Under a robotic mower's body, a skirt keeps feet away from a 250 mm blade yet lets grass in from the front. Origin: on the ground, at the blade's axis.

- Fixed to the body's floor, 100 mm up, by 4.2 mm tapping screws at ±50 / 78 ahead, ±102 / 49 behind and ±88 / 85 behind. The body's wall rises from that floor.
- The blade's guard, 266 mm across, moves up and down inside; its collar reaches 82 mm up. The blade's lifting gear hangs through the floor, within ±79 mm and 66 mm ahead.
- Rear tyres begin 101 mm behind. Between them the body's motor trough, ±113 mm wide, starts 135 mm behind, hangs down to 41 mm above the ground and closes the rear.
- Front casters sweep 68 mm round points at ±141 / 204 ahead.
- A separate front comb is screwed on at ±100, 122 ahead and 72 up.
- Stones, wet grass, sun. 4,000 a year.

Stones and wet clippings hit this piece all season, so it is polypropylene: tough, and grass sticks to it poorly. The grade must be UV-stabilised, as sun turns plain polypropylene brittle. Injection moulding makes the whole dome in one piece, 3.2 mm thick but thinning to 2.2 mm at the top of the front wall.

It is about 362 mm wide, which puts its edge some 52 mm beyond the blade's circle at the sides. The edge is 36 mm above the ground. Teeth 5 mm high, at a pitch of 16 mm, run along the sides and slanted corners, so that grass passes and a foot doesn't. At the front a mouth, open up to 52 mm, lets grass in; the comb goes across it, on two seats with recessed screws.

The front corners slant back at 40° to stay out of the casters' sweep. The rear edge clears the tyres by about 5 mm at axle height and leans 3°, so that the mould can shut off there.

A collar follows the body's wall with 0.4 mm of play and places the deck before its six screws go in. Each side also has six slots, 9 mm wide.

CAD program (build123d, mm):

```python
"""Deck. x: to the mower's left, y: to the rear; the origin is on the ground under the rear axle, 175 behind the blade's axis."""

import math
from build123d import *

def both(*half):
    """Corners (x, y, radius) of an outline that is symmetric about x = 0, from its left half, front to rear."""
    return [*half, *((-x, y, r) for x, y, r in reversed(half) if x)]


def pairs(*points):
    return [(side * x, y) for x, y in points for side in SIDES]


def oblong(half_width, front, rear, radius):
    return both((half_width, front, radius), (half_width, rear, radius))


SIDES = (1, -1)
RIB_DRAFT = math.tan(math.radians(0.6))  # ribs, bosses and bores
CLEAR_42 = 4.8
AXLE_Z = 74
PIVOT_Z = 138
FLOOR_Z = 100
TUB = both((44, -350, 150), (89, -337, 10), (90, -160, 18), (148, -110, 14), (146, 50, 15), (0, 56, 1200))
ARCH_R = 79
DECK_SCREWS = pairs((50, -253), (102, -126), (88, -90))
DECK_WALL, COMB_Z, TOOTH_H, TOOTH_PITCH, SKIRT_TOP, CHAMFER_TOP = 3.2, 36, 5, 16, 60, 72
DECK = both((0, -321, 1200), (106, -316, 20), (172, -260, 14), (177, -190, 300), (180, -120, 300), (182, -30, 4))
DECK_TOP = both((0, -299.5, 1200), (74, -296, 30), (98, -268, 30), (92, -162, 20), (150, -111, 16), (148, -30, 4))
COLLAR_LINE = [(-240, 101), (-160, 108), (-112, 119), (-88, 124), (-42, 146)]
SLOTS = [((116, -283), (158, -253)), ((109, -254), (163, -221)), ((111, -227), (165, -194)), ((114, -201), (166, -169)), ((119, -175), (168, -145)), ((130, -146), (169, -120))]
SLOT_W, MOUTH_Z = 9, 52
COMB_SCREWS, COMB_SCREW_Z, COMB_SEAT_Y = (100, -100), 72, -297


def outline(corners, inset=0.0, least=0.6):
    """A face in XY through anticlockwise corners (x, y, radius), set in by inset; no radius shrinks under least."""
    points, stops = [Vector(x, y) for x, y, _ in corners], []
    for k, (_, _, radius) in enumerate(corners):
        come, go = (points[k] - points[k - 1]).normalized(), (points[(k + 1) % len(points)] - points[k]).normalized()
        turn = math.atan2(come.cross(go).Z, come.dot(go))
        left, hand = Vector(-come.Y - go.Y, come.X + go.X).normalized(), math.copysign(1, turn)
        corner, r = points[k] + left * (inset / math.cos(turn / 2)), max(radius - hand * inset, least)
        reach, rise = r * math.tan(abs(turn) / 2), r / math.cos(turn / 2) - r
        stops.append([corner - come * reach, corner + left * (hand * rise), corner + go * reach] if radius else [corner])
    edges = []
    for last, stop in zip(stops[-1:] + stops, stops):
        edges += [Edge.make_line(last[-1], stop[0])] + ([Edge.make_three_point_arc(*stop)] if len(stop) > 1 else [])
    return Face(Wire(edges))


def plan(corners, z=0.0, inset=0.0, least=0.6):
    return outline(corners, inset, least).moved(Location((0, 0, z)))


def side_view(corners, x=0.0, inset=0.0):
    """The same across x; corners are (y, z, radius)."""
    return outline(corners, inset).moved(Plane.YZ.offset(x).location)


def stack(corners, *levels, least=0.6):
    """A drafted solid through one outline at several levels (z, inset)."""
    return Solid.make_loft([plan(corners, z, inset, least).outer_wire() for z, inset in levels], ruled=True)


def rib(x, y, width, length, root, tip):
    """A straight drafted rib; width along x and length along y hold at its tip."""
    corners = [(x + a * width / 2, y + b * length / 2, 0) for a, b in ((-1, -1), (1, -1), (1, 1), (-1, 1))]
    return stack(corners, (root, -abs(tip - root) * RIB_DRAFT), (tip, 0))


def peg(d, root, tip, draft=RIB_DRAFT):
    """A boss or core pin along z, d across at its tip."""
    length = abs(tip - root)
    plane = Plane((0, 0, root), z_dir=(0, 0, tip - root))
    return Solid.make_cone(d / 2 + length * draft, d / 2, length, plane) if draft else Solid.make_cylinder(d / 2, length, plane)


def rod(d, start, end):
    return peg(d, start, end, 0)


def along_y(z=PIVOT_Z, x=0):
    """Lays a piece's z along y; its own -y points up."""
    return Location((x, 0, z)) * Rotation(-90, 0, 0)


def left_and_right(shape):
    return [shape, shape.mirror(Plane.YZ)]


def wheel_arch(radius):
    """Side view of the room round a drive wheel, open downward and to the rear, where its roof is a little higher."""
    return [(-radius - 2, 20, 0), (90, 20, 0), (90, AXLE_Z + radius + 0.3, 0), (-radius, AXLE_Z + radius, radius - 1)]


def deck_form(inset):
    """The deck's dome, inset from its outside and open below."""
    low = COMB_Z - inset
    levels = [plan(DECK, low, inset), plan(DECK, SKIRT_TOP - 0.25 * inset, inset + 0.8), plan(DECK, CHAMFER_TOP - 0.8 * inset, 6.5 + 0.65 * inset), plan(DECK_TOP, FLOOR_Z - inset, 0.25 * inset)]
    return Solid.make_loft([level.outer_wire() for level in levels], ruled=True)


def deck_rear(grow=0.0):
    """What the drive wheels take out of the deck; its front leans 3 degrees for the mould's shut-off."""
    arch = [(-ARCH_R - 2.7, 20, 0), *wheel_arch(ARCH_R)[1:3], (4.5 - ARCH_R, AXLE_Z + ARCH_R, ARCH_R - 6)]
    return Solid.extrude(side_view(arch, -200, -grow), (400, 0, 0))


def deck_mouth():
    """Lets the grass in at the front."""
    return stack(oblong(92, -326, -309, 0), (COMB_Z - 1, -1), (MOUTH_Z, 0))


def deck_slots():
    slots = []
    for start, end in SLOTS:
        a, b = Vector(start), Vector(end)
        way = (b - a).normalized() * (SLOT_W / 2)
        across = Vector(-way.Y, way.X)
        corners = [a - across, b - across, b + way * 0.8, b + across, a + across, a - way * 0.8]
        slots += left_and_right(stack([(c.X, c.Y, 1.5) for c in corners], (66, 0.5), (101, -0.2)))
    return slots


def comb_gaps():
    gaps = []
    for (x0, y0, _), (x1, y1, _), first, count in ((DECK[1], DECK[2], 17, 5), (DECK[2], DECK[4], 10, 11)):
        way = Vector(x1 - x0, y1 - y0).normalized()
        for k in range(count):
            plane = Plane(Vector(x0, y0, COMB_Z) + way * (first + k * TOOTH_PITCH), x_dir=way, z_dir=(way.Y, -way.X, 0))
            gap = outline([(-4.1, -1, 0), (4.1, -1, 0), (3.1, TOOTH_H, 1), (-3.1, TOOTH_H, 1)])
            gaps += left_and_right(Solid.extrude(gap.moved(plane.offset(-7).location), plane.z_dir * 10))
    return gaps


def comb_screw_holes(length=25):
    holes = [peg(13, COMB_SEAT_Y - length, COMB_SEAT_Y - 3), rod(CLEAR_42, COMB_SEAT_Y - 4, COMB_SEAT_Y + 1)]
    return [holes[0].fuse(holes[1]).moved(along_y(COMB_SCREW_Z, x)) for x in COMB_SCREWS]


collar_top = [(COLLAR_LINE[0][0], 90, 0), (COLLAR_LINE[-1][0], 90, 0), *((y, z, 0) for y, z in reversed(COLLAR_LINE))]
with BuildPart() as deck:
    add(deck_form(0))
    add(deck_form(DECK_WALL), mode=Mode.SUBTRACT)
    add(deck_slots() + comb_gaps(), mode=Mode.SUBTRACT)
    with BuildPart():  # collar round the tub
        add(stack(TUB, (FLOOR_Z - 2.5, -3.3), (FLOOR_Z + 0.5, -3.1), (FLOOR_Z + 3, -2.1), (FLOOR_Z + 7, -1.55), (150, -1.1)))
        add(stack(TUB, (FLOOR_Z - 3, 1.7), (151, 0.3)), mode=Mode.SUBTRACT)
        extrude(side_view(collar_top, -200), 400, dir=(1, 0, 0), mode=Mode.INTERSECT)
    with BuildPart():  # seats for the comb
        add([rib(x, COMB_SEAT_Y - 10.1, 17, 20, FLOOR_Z, COMB_SCREW_Z - 8.5) for x in COMB_SCREWS])
        add(deck_form(DECK_WALL - 1.2), mode=Mode.INTERSECT)
    add(deck_rear(), mode=Mode.SUBTRACT)
    add(stack(oblong(79, -241, -20, 14), (FLOOR_Z - 6, 0.1), (FLOOR_Z + 1, 0)), mode=Mode.SUBTRACT)
    add(deck_mouth(), mode=Mode.SUBTRACT)
    add(comb_screw_holes(), mode=Mode.SUBTRACT)
    with Locations(*DECK_SCREWS):
        add(rod(CLEAR_42, FLOOR_Z - 4, FLOOR_Z + 1), mode=Mode.SUBTRACT)

result = deck.part
```
